Between two planetary stages, one part holds the first stage's planets and drives the second stage's sun. It has no bearing and centres itself on the gears. Positions start at its face toward the first stage.
- Three pins of 8.025 mm on a 31.5 mm circle carry planets 8 mm wide. A 0.3 mm washer lies between each planet and this face.
- Each pin takes 370 N at peak, 4.3 mm from the face.
- The sun has 24 teeth, module 0.7, 20°. At its driven end the tips are ground to 17.23 mm. It is fitted from the second stage's side and takes 17.5 Nm.
- The second stage's planets begin at 5.4 mm, and a 0.5 mm disc lies in front of them. End play is 0.2 mm.
- The surrounding ring's tooth tips are at 49.2 mm.
- Runs in grease; 1,500 a year.

A disc does both jobs, and the room allows 4.7 mm of thickness. It is 47 mm across, which leaves 1.1 mm to the ring's teeth so that it can float. Tempered 42CrMo4 gives the thin pin seats their strength and can still be broached after turning.

The sun's own teeth serve as a spline. The broached socket has 24 matching grooves and is 0.015 mm tight on the flanks, so 17.5 Nm passes without a key or weld. A chamfer on the second stage's side leads the sun in.

The three pin holes are bored to 8 mm and go 4.1 mm deep, nearly the full thickness, because the pins overhang. The 0.6 mm floor gives each pin a stop when it is pressed home, and a 4 mm vent lets the air out. Between hole and socket 3.1 mm of metal remains.

The part in CadQuery (millimetres):

```python
"""First carrier."""

from math import acos, cos, pi, radians, sin, tan
import cadquery as cq

EDGE = 0.3
MODULE, PRESSURE_ANGLE, THINNING, PLANETS = 0.7, 20, 0.02, 3
FIRST_SUN, FIRST_PLANET, FIRST_HOLE = 18, 27, 8  # hole: bored for a planet pin
SECOND_SUN = 24
PIN_FLOOR, PIN_VENT_D = 0.6, 4  # planet pins are pressed home onto the floor of their holes
CARRIER_D, CARRIER = 47, 4.7
SPLINE_D, SPLINE_BORE, SPLINE_PRESS = 17.2, 16, 0.015  # the second sun's teeth, turned down, and tight on their flanks
PIN_CIRCLE = MODULE * (FIRST_SUN + FIRST_PLANET)
SEAT = CARRIER - PIN_FLOOR


def polar(radius, angle):
    return radius * cos(angle), radius * sin(angle)


def half_tooth(radius, teeth, module, thinning):
    """Half the angle that an involute tooth takes at this radius."""
    pitch_r, pressure = module * teeth / 2, radians(PRESSURE_ANGLE)
    roll = acos(min(1, pitch_r * cos(pressure) / radius))
    return (pi * module / 2 - thinning) / (2 * pitch_r) + tan(pressure) - pressure - tan(roll) + roll


def flank(teeth, inner_d, outer_d, thinning):
    """(radius, half angle) along one flank, outward."""
    radii = [(inner_d + (outer_d - inner_d) * share) / 2 for share in (0, 0.15, 0.4, 0.7, 1)]
    return [(r, half_tooth(r, teeth, MODULE, thinning)) for r in radii]


def toothed_outline(teeth, side, root_d):
    """Teeth with this flank, the first on +x."""
    pitch = 2 * pi / teeth
    (foot_r, foot), top_r = side[0], side[-1][0]
    outline = cq.Workplane("XY").moveTo(*polar(foot_r, -foot))
    for k in range(teeth):
        up = [polar(r, k * pitch - half) for r, half in side]
        down = [polar(r, k * pitch + half) for r, half in reversed(side)]
        outline = (
            outline.spline(up[1:], includeCurrent=True)
            .threePointArc(polar(top_r, k * pitch), down[0])
            .spline(down[1:], includeCurrent=True)
            .threePointArc(polar(root_d / 2, (k + 0.5) * pitch), polar(foot_r, (k + 1) * pitch - foot))
        )
    return outline.close()


SPLINE_FLANK = flank(SECOND_SUN, SPLINE_BORE, SPLINE_D, THINNING + SPLINE_PRESS)

# disc with the planet pins' holes, up from z = 0, each with a vent through its floor
carrier = (
    cq.Workplane("XY")
    .circle(CARRIER_D / 2)
    .extrude(CARRIER)
    .polarArray(PIN_CIRCLE / 2, 0, 360, PLANETS)
    .circle(FIRST_HOLE / 2)
    .cutBlind(SEAT)
    .faces("<Z or >Z")
    .edges()
    .chamfer(EDGE)
)
vents = (
    cq.Workplane("XY")
    .polarArray(PIN_CIRCLE / 2, 0, 360, PLANETS)
    .circle(PIN_VENT_D / 2)
    .extrude(CARRIER)
)

# splined bore, chamfered at the top
spline = toothed_outline(SECOND_SUN, SPLINE_FLANK, SPLINE_BORE).extrude(CARRIER)
bore_chamfer = (
    cq.Workplane("XZ")
    .polyline([
        (0, CARRIER - 2 * EDGE),
        (SPLINE_BORE / 2 - EDGE, CARRIER - 2 * EDGE),
        (SPLINE_BORE / 2 + EDGE, CARRIER),
        (0, CARRIER),
    ])
    .close()
    .revolve(360, (0, 0, 0), (0, 1, 0))
)

result = carrier.cut(vents).cut(spline).cut(bore_chamfer)
```
